At the blind end of a door closer's cylinder, two nested springs need centring and the piston needs a positive stop. One piece should do both.

Measure from the cylinder's flat floor. The outer spring stands on the floor itself and is 24.4 mm inside and 33 mm outside; the bore round its end coil is 33.5 mm. The inner spring is 17.0 mm inside, ends 2 mm above the floor, and presses with 250 to 560 N. The piston's flat end, 16.5 mm across, comes down inside the inner spring and must be stopped at 39 mm. The door normally has its own stop, so this is a back-up, but allow for 4.0 kN. The piece lies in oil and can't be reached after assembly. Yearly need: 100,000.

A headed pin answers all of this. The bore centres the outer spring, and this centres the pin's 24 mm flange. The flange is 2 mm thick and carries the inner spring, whose force also holds the pin on the floor. No fastening is needed.

Above the flange a 16.5 mm neck centres the inner spring's end coil. It then tapers to a 14 mm shank, which leaves 1.5 mm all round, so the moving coils don't rub.

The shank ends at 39 mm. Its end face, 13 mm across inside the chamfer, takes 4000 N / 133 mm² = 30 MPa, so soft steel is enough.

C10C is cold-headed to this shape from wire. There is one flange and no undercut, and the piece is only tumbled afterwards. Lying in oil, it needs no coating.

The part in CadQuery (millimetres):

```python
"""Spring guide."""

import cadquery as cq

END_X = 78
SPINDLE_X = -3.5
BORE_END = 74.5
PLUG_STOP = 22
TIP_R = 8
STROKE = 24.5
PISTON_X = PLUG_STOP - END_X
PINION_AT = SPINDLE_X - PISTON_X
NOTCH_TO = PINION_AT + TIP_R + 0.5
TAIL_WALL = 2
PISTON_L = NOTCH_TO + TAIL_WALL
OUTER_SEAT_D, OUTER_SEAT_L, INNER_SEAT_D, INNER_SEAT_L = 24, 1.5, 16.5, 2.5  # steps on the piston's end, inside the springs; the guide's flange and neck take sizes from them
PISTON_END = PISTON_L + OUTER_SEAT_L + INNER_SEAT_L
GUIDE_D, GUIDE_FLANGE, GUIDE_L = 14, 2, BORE_END - PISTON_X - PISTON_END - STROKE


def section(*points):
    """Half section of a round piece, from (diameter, z) points."""
    return cq.Workplane("XZ").polyline([(d / 2, z) for d, z in points]).close()


def guide_profile():
    """The spring guide's (diameter, z) points, from the bore's floor."""
    neck = GUIDE_FLANGE + INNER_SEAT_L
    return [(0, 0), (OUTER_SEAT_D, 0), (OUTER_SEAT_D, GUIDE_FLANGE), (INNER_SEAT_D, GUIDE_FLANGE), (INNER_SEAT_D, neck),
            (GUIDE_D, neck + INNER_SEAT_L), (GUIDE_D, GUIDE_L - 0.5), (GUIDE_D - 1, GUIDE_L), (0, GUIDE_L)]


guide = section(*guide_profile()).revolve(360, (0, 0, 0), (0, 1, 0))

result = guide
```
